Design the rear end shield of a servo motor, 52 mm long between the housing and a rear cover. Take the housing joint as zero, rearward positive. The housing has a 124 x 9 mm bore, the cover a 132 mm spigot; their M5 and M4 screws lie 73 mm out, seen from behind every 90 degrees from 30 and from 60. A 3 mm dowel stands 5 mm out of the housing, 14 mm left of centre from behind and 64 mm above the axis. A 52 x 15 mm bearing from -12 mm carries 340 N and slides, as the shaft grows, against a 160 N spring 2.4 mm high. A 50 mm encoder starts at 14 mm, and its spring plate is held 50 mm each side, at 20.7 mm. On top, 70 mm above the axis, a terminal box needs M4 threads at 40 mm, 14 mm each side of centre, in bare spot faces 0.5 mm deep for its 7 mm feet, which carry the earth, and a 17 mm lead hole at 13.5 mm, 16 mm right of centre from behind. Hosed down; 3,000 a year.

A bearing hub, an encoder room and two posts in one piece call for a casting. I use A356, gravity die cast, then turn the seats. Six ribs tie the hub to the spigot ring, and the floor between is 4 mm thick.

The bearing seat is 52.02 mm, so the outer ring slides. A groove in it, 55.4 mm across, takes a 2 mm O-ring that is squeezed by 0.3 mm and keeps the ring from creeping round. The seat ends at 5.4 mm, which sets the spring's height.

The posts are 8 mm thick with M3 threads. Under the top, the wall is less than 7 mm where the box's screws enter, too little for an 8 mm thread, so two ribs thicken it there. The sides lean in by 0.7 degrees for the die. The top is cast high and milled flat, since the box has to seal on it. The spigot carries an O-ring groove.

The part in CadQuery (millimetres):

```python
"""Rear shield. z = 0 is the face that meets the housing."""

import math
import cadquery as cq

FRAME = 140
HALF = FRAME / 2  # also the height of the axis
RIDGE = 44.5  # from the middle of a flat to the wall of the corner groove
RIDGE_BEVEL = 3
LAND = 55  # where the 45 degree land of the groove meets that wall
SEAM_X = 258  # housing to rear shield
COVER_X = 310
SHIELD_STOCK = 1
PITCH = {3: 0.5, 4: 0.7, 5: 0.8, 8: 1.25, 16: 1.5, 20: 1.5}
CLEAR = {3: 3.4, 4: 4.5, 5: 5.5}
TIE_R, TIE_ANGLE = 73, 30  # four M5 screws, one to a ridge, set like a pinwheel
TIE_SINK_D, TIE_SINK = 9.5, 5.5
THROAT_D = 42  # passes the shaft and leaves a shoulder for the spring
SPIGOT_D, SPIGOT_L, SPIGOT_PLAY, SPIGOT_WALL = 124, 7, 0.06, 5
GROOVE_AT, GROOVE_W, GROOVE_DEPTH = 1.8, 3, 2  # squeezes the cord by 19 % and is 81 % full
MOUTH_FLARE, MOUTH_L = 0.7, 1.7  # each seat opens wider than its O-ring
DOWEL_AT = (-14, 64)
DOWEL_D = 3
DOWEL_DEPTH = 5
REAR_BEARING = (25, 52, 15, 33.6)  # 6205 C3
REAR_BEARING_X = 246
SHIELD_L = COVER_X - SEAM_X
SHIELD_DRAFT = 0.7  # its sides lean in a little
SEAT_STOCK = 1.7  # the top is cast high and milled flush with the housing
ROOM_D, FLOOR_T = 132, 4  # encoder room
WAVE_H = 2.4
FLOAT_PLAY = 0.02  # the rear outer ring slides
REAR_HUB_D, REAR_HUB_Z = 63, (-14, 9)
CREEP_GROOVE_W = 2.5
CREEP_GROOVE_D = 55.4
CREEP_Z = REAR_BEARING_X + REAR_BEARING[2] / 2 - SEAM_X
SPRING_SEAT_Z = REAR_BEARING_X + REAR_BEARING[2] + WAVE_H - SEAM_X
REAR_RIBS = 6
COVER_ANGLE = 90 - TIE_ANGLE  # four M4 screws in the other ridges
COVER_THREAD = 9
ENCODER_X = 272
PLATE_T = 0.3
PLATE_STEP = 7
POST_R, POST_D, POST_THREAD = 50, 8, 7
POST_Z = ENCODER_X - PLATE_T + PLATE_STEP - SEAM_X
BOX_X = 245
PAD_D = 8.5
PAD_DEPTH = 0.5
BASE_SCREW = (53, 14)
BASE_THREAD = 8
SIGNAL_HOLE, SIGNAL_HOLE_D = (26.5, 16), 17  # the encoder plug passes through its bush


def tan(angle):
    return math.tan(math.radians(angle))


def polar(radius, angle):
    return radius * math.cos(math.radians(angle)), radius * math.sin(math.radians(angle))


def mirrored(half):
    """A whole outline from its right half, which runs upward."""
    return [*half, *[(-p[0], *p[1:]) for p in reversed(half)]]


TIE_HOLES = [polar(TIE_R, TIE_ANGLE + 90 * k) for k in range(4)]
COVER_HOLES = [polar(TIE_R, COVER_ANGLE + 90 * k) for k in range(4)]
POSTS = [(POST_R, 0), (-POST_R, 0)]
SHIELD_PADS = [(BOX_X + BASE_SCREW[0] - SEAM_X, side * BASE_SCREW[1]) for side in (1, -1)]


def outline(points):
    """A sketch through (x, y) or (x, y, corner radius)."""
    sketch = cq.Sketch().polygon([p[:2] for p in [*points, points[0]]])
    for p in points:
        if len(p) > 2:
            corner = cq.selectors.NearestToPointSelector((p[0], p[1], 0))
            sketch = sketch.reset().vertices(corner).fillet(p[2])
    return sketch.reset()


def turned(points):
    """A half section through (radius, z), revolved about z."""
    return cq.Workplane("XZ").placeSketch(outline(points)).revolve()


def drill_depth(size, thread):
    return thread + 2 * PITCH[size]


def tapped(places, size, thread):
    """Blind threads at their major diameter, with the core hole below."""
    return places.cboreHole(size - PITCH[size], size, thread, drill_depth(size, thread))


def from_above(body, points, z):
    return body.copyWorkplane(cq.Workplane("XY", origin=(0, 0, z))).pushPoints(points)


def from_top_flat(body, points, depth=0):
    """On the motor's top, at (along the axis, across)."""
    return body.copyWorkplane(cq.Workplane("ZX", origin=(0, HALF - depth, 0))).pushPoints(points)


def earth_pads(body, points):
    """The spot-faced threads that the box base stands on."""
    body = from_top_flat(body, points).hole(PAD_D, PAD_DEPTH)
    return tapped(from_top_flat(body, points, PAD_DEPTH), 4, BASE_THREAD)


def bosses(points, z, d, height, draft=2):
    """Drafted bosses that stand on z; d is the size at the top."""
    return (
        cq.Workplane("XY", origin=(0, 0, z))
        .pushPoints(points)
        .circle(d / 2 + height * tan(draft))
        .extrude(height, taper=draft)
    )


def frame_points(top, radius):
    """The body's section: a square with a stepped groove along each corner."""
    bevel = HALF + RIDGE - RIDGE_BEVEL
    eighth = [(HALF, bevel - HALF), (bevel - RIDGE, RIDGE), (LAND, RIDGE)]
    quarter = [*eighth, *[(y, x) for x, y in reversed(eighth)]]
    half = [*[(x, -y) for x, y in reversed(quarter)], *quarter[:-1], (bevel - top, top)]
    return [(x, y, radius) for x, y in mirrored(half)]


def spigot_points(d, z, way):
    """The turned side of a spigot with its O-ring groove, from the shoulder at z to the tip."""
    r, floor = (d - SPIGOT_PLAY) / 2, d / 2 - GROOVE_DEPTH
    steps = [
        (r, 0),
        (r, GROOVE_AT),
        (floor, GROOVE_AT),
        (floor, GROOVE_AT + GROOVE_W),
        (r, GROOVE_AT + GROOVE_W),
        (r, SPIGOT_L - 0.8),
        (r - 0.5, SPIGOT_L),
    ]
    return [(a, z + way * b) for a, b in steps]


def rib(sections):
    """A drafted radial rib along +x through (z, from radius, to radius, width)."""
    wires = [
        cq.Wire.makePolygon(
            [cq.Vector(x, y, z) for x, y in [(a, -w / 2), (b, -w / 2), (b, w / 2), (a, w / 2)]],
            close=True,
        )
        for z, a, b, w in sections
    ]
    return cq.Workplane(obj=cq.Solid.makeLoft(wires, True))


def rear_shield_casting():
    room, hub = ROOM_D / 2 - SHIELD_STOCK, REAR_HUB_D / 2
    spigot, ring = SPIGOT_D / 2 + SHIELD_STOCK, SPIGOT_D / 2 - SPIGOT_WALL + 0.5
    seat, throat = REAR_BEARING[1] / 2 - SHIELD_STOCK, THROAT_D / 2 - SHIELD_STOCK
    front, back = REAR_HUB_Z
    tip, rim = -SPIGOT_L - SHIELD_STOCK, SHIELD_L + SHIELD_STOCK
    casting = (
        cq.Workplane("XY", origin=(0, 0, -SHIELD_STOCK))
        .placeSketch(outline(frame_points(HALF + SEAT_STOCK, 1.5)))
        .extrude(SHIELD_L + 2 * SHIELD_STOCK, taper=SHIELD_DRAFT)
    )
    casting = casting.cut(turned([
        (0, -2), (ring + 2, -2), (ring + 2, FLOOR_T), (room - 1.2, FLOOR_T, 2), (room, rim), (0, rim),
    ]))
    casting = casting.union(turned([
        (seat + 0.2, front - SHIELD_STOCK),
        (hub, front - SHIELD_STOCK),
        (hub + 0.7, 0, 2),
        (ring - 0.5, 0, 2),
        (ring, tip),
        (spigot, tip),
        (spigot + 0.25, 0),
        (spigot, FLOOR_T),
        (hub + 0.4, FLOOR_T, 2),
        (hub, back, 2),
        (throat + 0.25, back),
        (throat, SPRING_SEAT_Z - SHIELD_STOCK),
        (seat - 0.5, SPRING_SEAT_Z - SHIELD_STOCK),
    ]))
    spoke = rib([
        (front + 2, hub - 2, hub - 1, 2.8),
        (tip + 2, hub - 2, ring + 1, 3.1),
        (1, hub - 2, ring + 1, 3.5),
    ])
    for k in range(REAR_RIBS):
        casting = casting.union(spoke.rotate((0, 0, 0), (0, 0, 1), k * 360 / REAR_RIBS))
    casting = casting.union(bosses(POSTS, FLOOR_T, POST_D, POST_Z + SHIELD_STOCK - FLOOR_T))
    # two ribs under the top take the screws of the terminal box
    top = BOX_X + BASE_SCREW[0] - SEAM_X + 4.5
    box_rib = rib([(FLOOR_T - 1, HALF - 13, HALF - 2, 10), (top, HALF - 12, HALF - 2, 8)])
    box_rib = box_rib.rotate((0, 0, 0), (0, 0, 1), 90)
    for x in (BASE_SCREW[1], -BASE_SCREW[1]):
        casting = casting.union(box_rib.translate((x, 0, 0)))
    return casting


seat, room = (REAR_BEARING[1] + FLOAT_PLAY) / 2, ROOM_D / 2
hub, ring = REAR_HUB_D / 2 + 1, SPIGOT_D / 2 - SPIGOT_WALL - 1
front, back = REAR_HUB_Z

shield = rear_shield_casting()
shield = shield.cut(turned([
    (0, front - 2),
    (hub, front - 2),
    (hub, front),
    (seat + 0.6, front),
    (seat, front + 1),
    (seat, SPRING_SEAT_Z),
    (THROAT_D / 2, SPRING_SEAT_Z),
    (THROAT_D / 2, back + 1),
    (0, back + 1),
]))
shield = shield.cut(turned([
    (FRAME, 0), *spigot_points(SPIGOT_D, 0, -1), (ring, -SPIGOT_L), (ring, front), (FRAME, front),
]))
shield = shield.cut(turned([
    (0, SHIELD_L - SPIGOT_L - 0.3),
    (room, SHIELD_L - SPIGOT_L - 0.3),
    (room, SHIELD_L - MOUTH_L),
    (room + MOUTH_FLARE, SHIELD_L),
    (FRAME, SHIELD_L),
    (FRAME, SHIELD_L + 2),
    (0, SHIELD_L + 2),
]))
# the seat of the terminal box
shield = shield.cut(
    cq.Workplane("XZ", origin=(0, HALF, 0)).rect(2 * FRAME, 2 * FRAME).extrude(-FRAME)
)

shield = from_above(shield, POSTS, POST_Z + 2).hole(POST_D + 1, 2)
shield = tapped(from_above(shield, POSTS, POST_Z), 3, POST_THREAD)
shield = from_above(shield, TIE_HOLES, SHIELD_L).cboreHole(CLEAR[5], TIE_SINK_D, TIE_SINK, SHIELD_L)
shield = tapped(from_above(shield, COVER_HOLES, SHIELD_L), 4, COVER_THREAD)
shield = from_above(shield, [DOWEL_AT], 0).circle((DOWEL_D + 0.1) / 2).cutBlind(DOWEL_DEPTH + 1)
shield = from_above(shield, [(0, 0)], CREEP_Z + CREEP_GROOVE_W / 2).hole(CREEP_GROOVE_D, CREEP_GROOVE_W)
shield = from_top_flat(shield, [(BOX_X + SIGNAL_HOLE[0] - SEAM_X, SIGNAL_HOLE[1])]).hole(SIGNAL_HOLE_D, 15)
shield = earth_pads(shield, SHIELD_PADS)

result = shield
```
